A toy robot's small loudspeaker sits in a round seat behind the front grille. This part keeps it there.

- Speaker: 29 mm across, 5 mm deep, 5 g. Its magnet is 15 mm across and faces the inside of the robot.
- Datum: the speaker's centre, in the plane of the magnet's back.
- Two bosses of the shell end in that same plane, at 8 mm left and right and 20 mm above the centre. They are cored for 2.2 mm thread-forming screws.
- Press the magnet with 2 to 3 N near its middle, so that the speaker neither rattles nor leaves its seat when the toy is dropped.
- The force must last for years at room temperature.
- 60,000 a year.

Bosses and magnet are level, so a flat plate would only touch the magnet. The force has to come from a small, known bend.

I stamp a finger from spring-hard phosphor bronze, 0.3 mm thick. Two 7 mm straps run from the screws and merge 19 mm below them. There a pip is pressed 0.4 mm out of the sheet. A slight bend 7 mm below the screws lifts it by another 0.85 mm, so that it stands 1.25 mm proud, and tightening the screws springs the finger back by that amount. The pip also keeps the sprung finger off the magnet's edge.

The finger tapers from about 23 mm wide at the screws to 7.6 mm at the pip. That gives some 2 N/mm, so the pip presses with 2.5 N, about 50 times the speaker's weight. An error of 0.15 mm shifts that by only 0.3 N. Over the years the bronze keeps some 95% of the force, which leaves 2.4 N where 2 N is needed. Stress beside the screw holes is about 170 MPa, a third of what the bronze bears. A moulded finger would not last. In ABS, 1.6 mm thick with a pip of 0.4 mm, it would also start at 2.5 N, but lose some 45% and end at 1.4 N. Polycarbonate keeps about 70%, so with a pip of 0.45 mm it would start at 2.9 N and end at 2.0 N, but an error of 0.02 mm would already take it out of the 2 to 3 N. The 2.4 mm holes clear the screws. The bronze needs a stamping tool, which 60,000 a year pay for.

The finger alone does not hold the speaker in a drop. If the toy falls 0.8 m onto its back, the 5 g speaker brings 39 N mm. The seat is 2 mm deep, and over that way the finger's force rises from 2.5 to 6.5 N, which takes up only 9 N mm. So the speaker's rim is also glued to the seat, with a bead of hot-melt 20 mm long and 3 mm wide over the joint at the top and another at the bottom. The seat's edge is 1.2 mm wide, so even at 1 MPa they hold 48 N, some 980 times the speaker's weight. If toy and floor give only 2 mm in the impact, the speaker pulls with 2 x 39 / 2 = 39 N at the peak. The finger passes 3 mm behind the seat's edge, so the beads are laid before it is screwed on, and stay under 2 mm high.

CAD program (build123d, mm):

```python
"""Speaker clamp. y points up and z toward the grille; the speaker's centre is at x = 0, y = 27, and the magnet's back at z = 0.3."""

import functools
import math
from build123d import *

ADD = Mode.ADD
CUT = Mode.SUBTRACT
KEEP = Mode.INTERSECT
SIDES = (-1, 1)
DRAFT = 0.6
SMALL_CLEAR = 2.4
SPEAKER_Z = 27.0
CLAMP_SCREWS, CLAMP_T, CLAMP_PIP = [(s * 8, 47) for s in SIDES], 0.3, 0.4
CLAMP_BEND_Z, CLAMP_LIFT = 40.0, 0.85  # the height of the bend, and how far it lifts the finger at the pip


def slope(height, angle=DRAFT):
    return abs(height) * math.tan(math.radians(angle))


def peg(spots, d, root, tip, mode=ADD, plane=Plane.XY, draft=DRAFT):
    """Round bosses or cored holes, d across at the tip and wider toward the root."""
    radii = [d / 2 + slope(tip - root, draft), d / 2][:: 1 if tip > root else -1]
    with Locations(*(plane.location * Pos(*spot, (root + tip) / 2) for spot in spots)):
        Cone(*radii, abs(tip - root), mode=mode) if draft else Cylinder(d / 2, abs(tip - root), mode=mode)


def bore(spots, d, low, high, plane=Plane.XY):
    """Straight holes for pins and screws."""
    peg(spots, d, low, high, CUT, plane, draft=0)


def raised(sketch, root, tip, mode=ADD, plane=Plane.XY, draft=0.0):
    """A sketch on the root's level, extruded to the tip."""
    if not draft:
        extrude(plane.offset(root).location * sketch, abs(tip - root), dir=plane.z_dir * (tip - root), mode=mode)
        return
    face = sketch.face()
    body = Solid.extrude_taper(face, face.normal_at() * abs(tip - root), draft)
    add(plane.offset(root).location * (body if body.center().Z * (tip - root) > 0 else body.mirror(Plane.XY)), mode=mode)


def polygon(points, radius=0.0):
    with BuildSketch() as outline:
        Polygon(*points, align=None)
        if radius:
            fillet(outline.vertices(), radius)
    return outline.sketch


def strap(a, b, d):
    """A slot with round ends about the points a and b."""
    with BuildSketch() as outline:
        SlotCenterPoint((Vector(a) + Vector(b)) / 2, b, d)
    return outline.sketch


@functools.cache
def make_speaker_clamp():
    """A springy finger of phosphor bronze, drawn free. Screwed down, its pip presses the speaker's magnet with about 2.5 N"""
    end, lean = SPEAKER_Z - 4, CLAMP_LIFT / (CLAMP_BEND_Z - SPEAKER_Z - 1)
    rise = (CLAMP_BEND_Z - end) * lean
    side = [(51, 0), (CLAMP_BEND_Z, 0), (end, rise), (end, rise + CLAMP_T), (CLAMP_BEND_Z, CLAMP_T), (51, CLAMP_T)]
    face = Plane((0, SPEAKER_Z + 1, CLAMP_T + CLAMP_LIFT), x_dir=(1, 0, 0), z_dir=(0, lean, 1))
    with BuildPart() as p:
        for spot in CLAMP_SCREWS:
            raised(strap(spot, (0, SPEAKER_Z + 1), 7), -1, 2)
        raised(polygon([*((x, z + 3) for x, z in CLAMP_SCREWS), (0, SPEAKER_Z)]), -1, 2)
        raised(polygon(side), -12, 12, KEEP, Plane.YZ)  # the bent sheet, seen from the side
        peg([(0, 0)], 1.0, -0.1, CLAMP_PIP, plane=face, draft=75)
        peg([(0, 0)], 1.0, -CLAMP_T - 0.1, CLAMP_PIP - CLAMP_T, CUT, face, draft=75)  # the pip's hollow back
        bore(CLAMP_SCREWS, SMALL_CLEAR, 0, CLAMP_T)
    return p.part


result = make_speaker_clamp()
```
